200 of these conductors are needed a year to lead a robot's charging current, 20 A at 48 V, from a contact plate on the outside of its rear wall to a cable's ring terminal on the inside. The plate lies on 7 mm of insulating laminate with a 12.2 mm hole; taking the laminate's rear face as datum, the steel wall behind it is 1.5 mm thick with a 24 mm hole on the same axis, and one M5 screw runs from the plate through everything to the terminal, which is 10 mm across. The joint must stay tight for years without the laminate being squeezed, because laminate creeps, and nothing live may come within 3 mm of the wall.

The screw has to clamp metal against metal all the way, so I make a turned sleeve that stands between plate and terminal. Free-cutting brass conducts well enough and turns quickly; nickel plating keeps the contact faces from tarnishing.

The shank is 12 mm across and 7.1 mm long, 0.1 mm more than the laminate is thick. When the screw is tight, the shank's end bears on the plate, and the collar behind still stands 0.1 mm off the laminate. The screw therefore never squeezes it, provided that both lengths are held. General tolerances of ±0.2 mm on each could use up the 0.1 mm, so the drawings must ask for a shank of 7.1 to 7.2 mm and for 6.9 to 7.0 mm of laminate under the plate, which leaves a gap of 0.1 to 0.3 mm.

The collar is 16 mm across and 6 mm long. It carries the terminal through the wall to 4.6 mm behind its inner face, and leaves 4 mm of air all round in the 24 mm hole. It is also too wide for the laminate's hole, so the post can't be drawn through.

The bore is 5.5 mm for the M5 screw. The shank's section is π/4 × (12² - 5.5²) = 89 mm², so 20 A is only 0.2 A/mm².

The model, in OpenSCAD:

```openscad
// Charge post. Takes the current from plate to terminal. Its shank is longer than the laminate is thick under the plate, so the screw clamps metal only.
// z = 0 is the collar's front face, 0.1 mm behind the laminate's rear face, and z points to the plate.

$fn = 96;

CLEAR_5 = 5.5;
LEAD_IN = 0.5;
CHARGE_BLOCK = [150, 44, 14];
CONTACT_SUNK = 7;
CHARGE_POST_D = 12;
CHARGE_COLLAR = [16, 6];  // diameter, length
CHARGE_PLAY = 0.1;

CHARGE_POST_L = CHARGE_BLOCK[2] - CONTACT_SUNK + CHARGE_PLAY;

// (radius, z) corners of a round piece.
CHARGE_POST = [
    [CLEAR_5 / 2, CHARGE_POST_L],
    [CHARGE_POST_D / 2 - LEAD_IN, CHARGE_POST_L],
    [CHARGE_POST_D / 2, CHARGE_POST_L - LEAD_IN],
    [CHARGE_POST_D / 2, 0],
    [CHARGE_COLLAR[0] / 2, 0],
    [CHARGE_COLLAR[0] / 2, -CHARGE_COLLAR[1]],
    [CLEAR_5 / 2, -CHARGE_COLLAR[1]]
];

module turned(section) {
    rotate_extrude() polygon(section);
}

turned(CHARGE_POST);
```
